On the outer face of an iron fork in a robot's arm, a cover has to shut in the 40 mm pin that a gas spring bears on with 32 kN. Around the pin's axis the fork has six M8 threads on a 72 mm circle. The pin ends flush with the face and carries a 6 mm dowel, 13 mm off its axis and standing 6 mm proud, by which the cover must keep it from turning; friction can twist it with some 64 N m. Grease goes in at the middle under an M10 plug. The place is open to dust and spatter, and 400 covers are made a year.

This is a round lid under moderate load, so mild steel S235 will do, turned from bar, then counterbored, drilled and powder-coated.

Friction of 64 N m at 13 mm puts 4.9 kN on the dowel. Over 6 × 5.4 mm, clear of the dowel's chamfer, that presses the cap with 152 MPa, which S235 bears. The dowel's socket is 6.6 mm wide and 7 mm deep, so the cap goes on easily and still lies flat.

The 16 mm thickness makes room for that socket, for a full thread under the grease plug, and for counterbores that sink the M8 heads flush and leave 8 mm under them. Nothing then stands up to collect spatter except the plug. At 100 mm across, the rim keeps 6.5 mm outside the counterbores, and its edges are chamfered by 2 mm.

The part in build123d (millimetres):

```python
"""Pin cap, drawn where it sits on the arm: the pin's axis runs along y at x = 120, z = -222, and the cap stands out toward -y from the fork's face at y = -200."""

import math
from collections import namedtuple
from build123d import *

X, Y, Z = Vector(1, 0, 0), Vector(0, 1, 0), Vector(0, 0, 1)
SHOULDER_X, SHOULDER_Z = 310, 630
ARM_LENGTH = 1075
ELBOW_OFFSET = 250
FOREARM_LENGTH = 1250
LEAN = 54
SHOULDER = Pos(SHOULDER_X, 0, SHOULDER_Z)
PITCH = {3: 0.5, 4: 0.7, 5: 0.8, 6: 1, 8: 1.25, 10: 1.5, 12: 1.75, 16: 2}
CLEAR = {3: 3.4, 4: 4.5, 5: 5.5, 6: 6.6, 8: 9, 10: 11, 12: 13.5, 16: 17.5, 20: 22}
COUNTERBORE = {5: 10, 6: 11, 8: 15, 10: 18}
Reducer = namedtuple("Reducer", "flange_d body_d length front flange case_pcd case_n case_screw out_d out_pcd out_n out_screw hole_d way_pcd way_d ratio mean peak tilt")
SHOULDER_UNIT = Reducer(370, 328, 140, 45, 30, 350, 24, 12, 320, 240, 36, 10, 55, 136, 24, 219, 6600, 16500, 16000)
Gear = namedtuple("Gear", "module teeth width bore hub_d length journal", defaults=[0])
CENTRE_GEAR = Gear(3, 84, 20, 112, 130, 20)
SWIVEL_PINION = Gear(3, 24, 24, 35, 56, 77)
ROLL_WHEEL, ROLL_PINION = Gear(2, 100, 14, 45, 64, 33), Gear(2, 50, 15, 22, 40, 108, 14)
BEND_WHEEL, BEND_PINION = Gear(2, 100, 14, 30, 52, 22), Gear(2, 50, 15, 22, 40, 91, 31)
PLATE = 8
OUTLET_Y = 238
OUTLET_Z = 159
PAD_Z = 370
SWIVEL_MOTOR_Z = 400
SWIVEL_MOTOR_ANGLE = 112.5
SHOULDER_Y = 25
SHOULDER_MOTOR_Y = 204
GAS_PIVOT = (-201, 464)
GAS_PIN = (120, -222)
FORK_Y = -200
CAP_D, CAP_T, CAP_PCD, CAP_GRIP = 100, 16, 72, 8
ELBOW_MOTOR_Y = 90
CASE_X = 135
COVER_X = 253
ROOT_X = 275
PINION_ANGLE = 27
ROLL_X = 1046
ROLL_PORT_X = 950
WRIST_R = 96
WRIST_SIDE = -72
NECK = [(0, -209), (91, -209), (91, -184), (64, -184), (64, -179), (54, -172, 6), (54, -126, 20), (88, -36), (0, -36)]
NECK_R = NECK[1][0]
NECK_GRIP = 20
WRIST_COVER_H = 22
SIDE_TOP = 60
DOWN_Y = 132
TILT_BOTTOM = -160
TWIST_Z = -220
SUMP_H = 48


def facing(out, at=(0, 0, 0), turned=0):
    """The plane through a point that looks along out, turned about it."""
    plane = Plane(at, Y if abs(out.X) > 0.8 else X, out)
    return Plane(plane.location * Rot(0, 0, turned))


def polar(radius, angle):
    return radius * math.cos(math.radians(angle)), radius * math.sin(math.radians(angle))


def on(plane, points):
    return [plane.from_local_coords(p) for p in points]


def circle_of(plane, pcd, count, first=None, skip=()):
    first = 180 / count if first is None else first
    return on(plane, [polar(pcd / 2, first + 360 * k / count) for k in range(count) if k not in skip])


def outline(corners, plane=Plane.XY):
    """A closed sketch through corners (x, y) or (x, y, radius)."""
    with BuildSketch(plane) as sketch:
        Polygon(*[c[:2] for c in corners], align=None)
        for c in corners:
            if len(c) > 2:
                fillet(sketch.vertices().sort_by_distance((*c[:2], 0))[0], c[2])
    return sketch.sketch


def turn(profile, plane=Plane.XY, mode=Mode.ADD):
    """Revolves a profile of (radius, height) about the plane's normal."""
    revolve(outline(profile, Plane(plane.origin, plane.x_dir, -plane.y_dir)), Axis(plane.origin, plane.z_dir), mode=mode)


def rod(d, start, end, plane=Plane.XY, mode=Mode.ADD):
    turn([(0, start), (d / 2, start), (d / 2, end), (0, end)], plane, mode)


Seat = namedtuple("Seat", "plane d depth lead", defaults=[1])
Holes = namedtuple("Holes", "out points d depth kind", defaults=["plain"])


def drill_size(holes):
    if holes.kind in ("tapped", "threaded"):
        return round(holes.d - PITCH[holes.d] + 0.01, 1)
    return holes.d - 0.2 if holes.kind in ("reamed", "fitted") else holes.d


def drill_depth(holes):
    """How deep the full diameter of the drill goes under a blind thread or a reamed hole."""
    return holes.depth + (3 * PITCH[holes.d] if holes.kind == "tapped" else 0.5)


def machine(*features):
    for f in features:
        with BuildPart(mode=Mode.PRIVATE) as cutter:
            r = f.d / 2
            if isinstance(f, Seat):
                turn([(0, 0), *([(r + f.lead, 0)] if f.lead else []), (r, -f.lead), (r, -f.depth), (0, -f.depth)])
            elif f.kind in ("tapped", "reamed"):
                core, deep = drill_size(f) / 2, drill_depth(f)
                above = 1 if f.kind == "reamed" else 0
                turn([(0, above), (r, above), (r, -f.depth), (core, -f.depth), (core, -deep), (0, -deep - 0.6 * core)])
            elif f.kind == "drilled":
                turn([(0, 0), (r, 0), (r, -f.depth), (0, -f.depth - 0.6 * r)])
            else:
                rod(f.d, -f.depth, 0)
        with Locations(*([f.plane] if isinstance(f, Seat) else [facing(f.out, p) for p in f.points])):
            add(cutter.part, mode=Mode.SUBTRACT)


def clearance(holes, thickness):
    """The holes in a piece that lies on the given tapped ones."""
    return Holes(holes.out, [p + holes.out * thickness for p in holes.points], CLEAR[holes.d], thickness)


def counterbores(holes, thickness, grip, d=None):
    return Holes(holes.out, [p + holes.out * thickness for p in holes.points], d or COUNTERBORE[holes.d], thickness - grip, "flat")


def heading(angle):
    """A direction in the plane of the arm, from +x toward +z."""
    return X.rotate(Axis.Y, -angle)


def pitch_r(gear):
    return gear.module * gear.teeth / 2


NECK_FACE = facing(X, (ROLL_X - FOREARM_LENGTH, 0, 0))
TWIST_FACE = facing(-Z, (0, 0, TWIST_Z))
SHOULDER_AXIS, ELBOW_AXIS = facing(Y, SHOULDER.position), facing(Y, (0, 0, -ELBOW_OFFSET))
SWIVEL_MOTOR_AT = polar(pitch_r(CENTRE_GEAR) + pitch_r(SWIVEL_PINION), SWIVEL_MOTOR_ANGLE)
PINION_AT = {"roll": polar(pitch_r(ROLL_WHEEL) + pitch_r(ROLL_PINION), PINION_ANGLE), "bend": polar(pitch_r(BEND_WHEEL) + pitch_r(BEND_PINION), -PINION_ANGLE), "twist": (0, 0)}
MOTOR_FACE = {"swivel": facing(Z, (*SWIVEL_MOTOR_AT, SWIVEL_MOTOR_Z)), "shoulder": SHOULDER_AXIS.offset(SHOULDER_MOTOR_Y), "elbow": ELBOW_AXIS.offset(ELBOW_MOTOR_Y),
              **{axis: facing(-X, (CASE_X, *at)) for axis, at in PINION_AT.items()}}
PIVOT_FACE = facing(-Y, (GAS_PIVOT[0], FORK_Y, GAS_PIVOT[1]))
NECK_PORT = NECK_FACE.offset(NECK_GRIP / 2).origin
GREASE = {"swivel": Holes(Z, [Vector(95, -40, PAD_Z)], 10, 28, "threaded"),
          "swivel outlet": Holes(Y, [Vector(0, OUTLET_Y, OUTLET_Z)], 16, 16, "tapped"),
          "shoulder": Holes(Y, circle_of(MOTOR_FACE["shoulder"], 206, 1, -90), 10, 34, "threaded"),
          "shoulder outlet": Holes(-Y, [heading(180 - LEAN) * SHOULDER_UNIT.way_pcd / 2 + Y * 10], 10, SHOULDER_Y - 10, "threaded"),
          "elbow": Holes(Y, circle_of(MOTOR_FACE["elbow"], 200, 1, 180), 10, 42, "threaded"),
          "elbow outlet": Holes(-Y, [Vector(ARM_LENGTH, -234, 54)], 10, 14, "threaded"),
          "gear case": Holes(X, [Vector(ROOT_X, 150, z) for z in (-106, 106)], 10, ROOT_X - COVER_X, "threaded"),
          "roll inlet": Holes(-Z, [Vector(ROLL_PORT_X, 0, -118)], 10, 44, "threaded"),
          "roll outlet": Holes(Y, [NECK_PORT + Y * (NECK_R - 2)], 10, 10, "tapped"),
          "twist outlet": Holes(-Z, [TWIST_FACE.origin], 10, 8, "threaded"),
          "wrist inlet": Holes(X, [X * (WRIST_R + 2)], 10, 17, "threaded"),
          "wrist outlet": Holes(-Y, [Vector(-31, WRIST_SIDE - WRIST_COVER_H, -39)], 10, WRIST_COVER_H - 1, "threaded"),
          "tilt": Holes(Z, [Vector(0, DOWN_Y, SIDE_TOP + 2)], 10, 25, "threaded"),
          "sump": Holes(-Z, [Vector(0, DOWN_Y + 8, TILT_BOTTOM - SUMP_H)], 10, 12, "threaded")}
PIN_FACE = facing(-Y, (GAS_PIN[0], FORK_Y, GAS_PIN[1]))
CAP_HOLES = Holes(-Y, circle_of(PIN_FACE, CAP_PCD, 6), 8, 20, "tapped")
PIN_DOWEL, KEEPER_DOWEL, CAP_DOWEL = (Holes(face.z_dir, on(face, [(13, 0)]), 6, 10, "reamed") for face in (Plane.XY, PIVOT_FACE, PIN_FACE))
GREASE |= {name: Holes(-Y, [face.offset(t).origin], 10, t, "threaded") for name, face, t in (("keeper", PIVOT_FACE, PLATE), ("cap", PIN_FACE, CAP_T))}
Round = namedtuple("Round", "outside inside")


def bush(d, bore, length, edge=0.5):
    r, b = d / 2, bore / 2
    return Round([(r - edge, 0), (r, edge), (r, length - edge), (r - edge, length)], [(b + edge, 0), (b, edge), (b, length - edge), (b + edge, length)] if bore else [(0, 0), (0, length)])


PIN_CAP = bush(CAP_D, 0, CAP_T, 2)
CAP_SOCKET = Holes(Y, CAP_DOWEL.points, CLEAR[6], 7, "drilled")


def turned(shape, *holes, plane=Plane.XY):
    with BuildPart() as piece:
        turn(shape.outside + shape.inside[::-1], plane)
        machine(*holes)
    return piece.part


result = turned(PIN_CAP, clearance(CAP_HOLES, CAP_T), counterbores(CAP_HOLES, CAP_T, CAP_GRIP), CAP_SOCKET, GREASE['cap'], plane=PIN_FACE)
```
